We need the fixed lower nose of the body, below a removable hood. Datum: x from the middle, y rearward from the steering axes, z from the ground.

The nose continues the planes of the hood's inner face; the hood's 2 mm sheet lies outside them. The front one passes (±368, −439, 850) and (±342, −603, 1,188). Each side one passes the same two points and (±505, −420, 1,214). The hood's lower edge is at z 850 and the belly at z 745. Side plates meet the nose along a line from (y −340, z 745) to (y −380, z 848).

Two bumper arms stand on the side faces near (±403, −378, 800), and push back when the machine touches something at 0.4 m/s. The front carries a 22 mm key switch at z 775 in the middle, with M4 screws 24 mm to each side, and a 22 mm lamp at (335, z 785). One M8 screw at z 872 holds the hood. Stones and mud strike it. Thirty a year.

The bumper pushes on this piece, so it is part of the structure and not a cover: 5 mm S355, welded to the side plates. It is laser-cut flat and bent twice, by about 48 degrees with a radius of 45 mm outside and 40 mm inside, to follow the three planes.

The top edge lies at z 848, 2 mm under the hood, so the two never rub. Only a tab 80 mm wide rises behind the hood in the middle, to z 888. The hood's screw meets it there. Five millimetres is too thin for a good M8 thread, so the tab has a 10.5 mm hole for the pilot of a weld nut.

The switch and the lamp both use 22.5 mm holes on the flat front face. The lamp's hole ends short of the bend, so its nut seats flat. The switch's two small screws are tapped straight into the plate.

The part in build123d (millimetres):

```python
"""Chin."""

import functools
import math
from build123d import *

SKIN = 5
WELD_NUT = {8: (14, 6.5, 10.5, 0.9), 12: (19, 10, 14.8, 1.25)}      # DIN 929: flats, height, pilot and its height
STOP_HOLE = 22.5
BELLY = 745
DECK_Z = 1350
CREASE = [(342, -603, 1188), (505, -420, 1214), (550, -243, 1250)]      # the hood's waist, front to rear
HOOD_FOOT = [(368, -439, 850), (419, -378, 850)]
CHIN_END = [(-340, BELLY), (-380, HOOD_FOOT[0][2] - 2)]
HOOD_LOCK_Z = 872
KEY_SWITCH_Z, KEY_SWITCH_SCREWS = 775, [(-24, 0), (24, 0)]
CHIN_LAMP_AT = (335, 785)


def level(a, b, v):
    """The point of the line through a and b at height v."""
    return (a[0] + (b[0] - a[0]) * (v - a[1]) / (b[1] - a[1]), v)


def turns(points, closed):
    """Each corner with the ways into it and out of it, its radius, and the angle by which the line turns left there."""
    spots = [Vector(p[0], p[1]) for p in points]
    for k, p in enumerate(spots):
        into, out = (p - spots[k - 1]).normalized(), (spots[(k + 1) % len(spots)] - p).normalized()
        if not closed and k in (0, len(spots) - 1):
            into = out = out if k == 0 else into
        yield p, into, out, (points[k][2:] or [0])[0], math.atan2(into.cross(out).Z, into.dot(out))


def path(points, closed=False):
    """Lines through the points (u, v) or (u, v, radius), rounded at the corners."""
    ends, edges = [], []
    for p, into, out, radius, angle in turns(points, closed):
        run = radius * math.tan(abs(angle) / 2)
        ends.append((p - into * run, p + out * run))
        if run > 1e-6:
            edges.append(Edge.make_tangent_arc(p - into * run, into, p + out * run))
    for a, b in zip(ends, ends[1:] + ends[:closed]):
        if (b[0] - a[1]).length > 1e-6:
            edges.append(Edge.make_line(a[1], b[0]))
    return Wire(edges)


def outline(points):
    face = Face(path(points, True))
    return face if face.normal_at().Z > 0 else -face


def prism(plane, face, half=4000):
    return Solid.extrude((plane.offset(-half) * face), plane.z_dir * 2 * half)


def sheet_on(faces, thick, way):
    """Sheet with square-cut edges on a surface; it lies on the side of the largest face that way points to."""
    shell = Shell(faces) if len(faces) > 1 else faces[0]
    main = shell.faces().filter_by(GeomType.PLANE).sort_by(SortBy.AREA)[-1]
    return Solid.thicken(shell, math.copysign(thick, main.normal_at().dot(way(main) if callable(way) else Vector(way))))


def drilled(plane, d, points, deep):
    """Holes through the part in hand, from that plane, deep to each side."""
    with Locations(*[plane.location * Pos(u, v) for u, v in points]):
        Cylinder(d / 2, 2 * deep, mode=Mode.SUBTRACT)


def plane_through(a, b, c):
    """The plane through three points of the hood, with its normal outward and its x level."""
    normal = (Vector(b) - Vector(a)).cross(Vector(c) - Vector(a)).normalized()
    normal *= math.copysign(1, normal.dot(Vector(a) - Vector(0, -250, 1100)))
    return Plane(a, Vector(0, 0, 1).cross(normal), normal)


def other_side(p):
    return (-p[0], *p[1:])


LOWER_PLANES = [plane_through(CREASE[0], other_side(CREASE[0]), HOOD_FOOT[0])] + [plane_through(*map(f, p)) for p in ((*CREASE[:2], HOOD_FOOT[0]), (*CREASE[1:], HOOD_FOOT[1])) for f in (tuple, other_side)]


def on_plane(plane, point):
    """That plane with its origin moved under the point."""
    return Plane(Vector(point) - plane.z_dir * (Vector(point) - plane.origin).dot(plane.z_dir), plane.x_dir, plane.z_dir)


HOOD_LOCK = on_plane(LOWER_PLANES[0], (0, *level(CREASE[0][1:], HOOD_FOOT[0][1:], HOOD_LOCK_Z)))
KEY_SWITCH = on_plane(LOWER_PLANES[0], (0, *level(CREASE[0][1:], HOOD_FOOT[0][1:], KEY_SWITCH_Z)))
CHIN_LAMP = on_plane(LOWER_PLANES[0], (CHIN_LAMP_AT[0], *level(CREASE[0][1:], HOOD_FOOT[0][1:], CHIN_LAMP_AT[1])))


def wedge(planes, z, radius):
    """What lies behind all the planes between two heights, rounded where they meet."""
    solid = Solid.make_box(2400, 1200, z[1] - z[0], Plane((-1200, -1300, z[0])))
    for plane in planes:
        solid = solid.split(plane, Keep.BOTTOM)
    on = lambda point: sum(abs((point - p.origin).dot(p.z_dir)) < 0.01 for p in planes)
    return solid.fillet(radius, [e for e in solid.edges() if on(e.center()) == 2])


@functools.cache
def lower_wedge(facets=5):
    return wedge(LOWER_PLANES[:facets], (BELLY - 10 if facets == 3 else HOOD_FOOT[0][2] - 10, DECK_Z + 20), 45)


def skin_of(solid):
    """The faces of a wedge that look outward and forward."""
    return [f for f in solid.faces() if max(abs(v) for v in f.normal_at()) < 0.9999]


def clipped(faces, *solids):
    for solid in solids:
        faces = [piece for face in faces if (common := face & solid) for piece in common.faces()]
    return faces


top = CHIN_END[1][1]
reach = prism(Plane.YZ, outline([(-700, BELLY), *CHIN_END, (-700, top)])).fuse(Solid.make_box(80, 300, 60, Plane((-40, -700, top - 20))))
with BuildPart() as part:
    add(sheet_on(clipped(skin_of(lower_wedge(3)), reach.clean()), SKIN, (0, 1, 0)))
    drilled(HOOD_LOCK, WELD_NUT[8][2], [(0, 0)], 8)
    for plane in (KEY_SWITCH, CHIN_LAMP):
        drilled(plane, STOP_HOLE, [(0, 0)], 8)
    drilled(KEY_SWITCH, 4, KEY_SWITCH_SCREWS, 8)

result = part.part
```
